- Covers one end of a wound stator core, so that the wire never touches steel. The same piece must fit both ends; the rear one also carries the terminals.
- Datum: the core's end face z = 0, its axis, and a slot at 0°.
- Core: bore 32.2, outside 55.1; twelve teeth 4.2 wide at 15°, 45° and so on; the slots' floors form a twelve-sided figure, 24.6 from the axis at the teeth and 25.5 in mid-slot. Holes of 1.6 on radius 25.2 at 45°, 165°, 195°, 315°.
- Slot liners, 0.2 thick, cover the slots' walls and stand 2.2 out of each end of the core.
- The housing's bore narrows to 54 in front of the core.
- Coils: 0.25 mm wire, end turns 3 mm high.
- Twelve terminal pins, 0.8 × 6 with a knurled foot, on radius 24.3, at the teeth.
- A circuit board, bore 33, 1.6 thick, slips over the pins and must lie clear of the coils. A 2.4 mm round notch in its bore, centred at radius 16.9 and 21.8°, sets its angle.
- A 32 mm bearing passes through the bore.
- Winding about 120 °C, 230 V mains.
- 20,000 a year, two a motor.

Twelve tooth covers, walls and pin seats in one piece mean moulding. PBT with 30% glass stands the heat, and the V0 grade resists flame.

Each tooth gets a cover 2.3 mm thick, with edges rounded for the wire. A cheek 5.5 mm high holds the end turns from inside. The coils reach 2.3 + 3 = 5.3 mm, so the board can rest on the cheeks, 0.2 mm above them. The cheeks start 16.3 from the axis, clear of the passing bearing.

Outside, studs 4.2 mm high hold the turns and take the pins. The pin holes stop 1.6 mm above the steel, which keeps that much plastic under live metal. A small lug on one cheek enters the board's notch.

A 1.5 mm rim joins the teeth behind the slots. Its four pegs follow the core's uneven holes, so it goes on one way only. The pattern is symmetrical about 0°, and so the piece also fits the other end, turned over.

CAD program (CadQuery, mm):

```python
"""End insulator."""

import math
import cadquery as cq

SLOTS = 12
TOOTH_W = 4.2
SHOE_AT, YOKE_AT = 17.2, 24.6  # ends of a tooth's flank, from the axis
PEG_AT = 25.2
PEG_D = 1.5
PEG_ANGLES = (45, 165, 195, 315)  # uneven, so that an end insulator goes on one way only
INSULATOR_D, INSULATOR_T, INSULATOR_H, TOOTH_COVER_T = 53.6, 1.5, 5.5, 2.3
CHEEK_T, CHEEK_W = 0.9, 6.6
TERMINAL_AT = 24.3
TERMINAL_D = 0.8
TERMINAL_FLOOR = 1.6
STUD_T, STUD_W, STUD_H = 2, 3.4, 4.2  # carries a terminal pin, and holds the end turn from outside
RING_KEY_W = 1.4
RING_KEY_H = 1.2
RING_KEY_SIDE = 2
CENTRED = (True, True, False)


def polar(radius, angle):
    return radius * math.cos(math.radians(angle)), radius * math.sin(math.radians(angle))


HALF_PITCH = 180 / SLOTS
SLOT_ANGLES = [k * 360 / SLOTS for k in range(SLOTS)]
TOOTH_ANGLES = [angle + HALF_PITCH for angle in SLOT_ANGLES]
PEGS = [polar(PEG_AT, angle) for angle in PEG_ANGLES]
TERMINALS = [polar(TERMINAL_AT, angle) for angle in TOOTH_ANGLES]


def tooth_cover():
    """What lies on the end of one tooth, about +x."""
    cheek = SHOE_AT - CHEEK_T / 2
    cover = (
        cq.Workplane("XY", origin=(cheek, 0, 0))
        .box(TERMINAL_AT + STUD_T / 2 - cheek, TOOTH_W, TOOTH_COVER_T, centered=(False, True, False))
        .edges("|X and >Z")
        .fillet(0.3)  # the wire bends over these edges
    )
    # holds the end turn from inside, and carries the circuit board
    inner = cq.Workplane("XY", origin=(cheek, 0, 0)).rect(CHEEK_T, CHEEK_W).extrude(INSULATOR_H, taper=0.5)
    stud = (
        cq.Workplane("XY", origin=(TERMINAL_AT, 0, TOOTH_COVER_T))
        .rect(STUD_T, STUD_W)
        .extrude(STUD_H - TOOTH_COVER_T, taper=1)
    )
    return cover.union(inner).union(stud)


insulator = (
    cq.Workplane("XY")
    .circle(INSULATOR_D / 2)
    .polygon(SLOTS, 2 * YOKE_AT / math.cos(math.radians(HALF_PITCH)))
    .extrude(INSULATOR_T)
)

cover = tooth_cover()
for angle in TOOTH_ANGLES:
    insulator = insulator.union(cover.rotate((0, 0, 0), (0, 0, 1), angle))

insulator = (
    insulator.copyWorkplane(cq.Workplane("XY", origin=(0, 0, STUD_H)))
    .pushPoints(TERMINALS)
    .hole(TERMINAL_D, STUD_H - TERMINAL_FLOOR)  # only the pin's knurl bites, so that the stud doesn't crack
)

ring_key = (
    cq.Workplane("XY", origin=(SHOE_AT - CHEEK_T / 2, RING_KEY_SIDE, INSULATOR_H))
    .box(CHEEK_T - 0.1, RING_KEY_W, RING_KEY_H, centered=CENTRED)
    .rotate((0, 0, 0), (0, 0, 1), HALF_PITCH)
)
insulator = insulator.union(ring_key)

for x, y in PEGS:
    peg = cq.Solid.makeCone(PEG_D / 2 - 0.1, PEG_D / 2, 2, pnt=cq.Vector(x, y, -2))
    insulator = insulator.union(cq.Workplane(obj=peg))

result = insulator
```
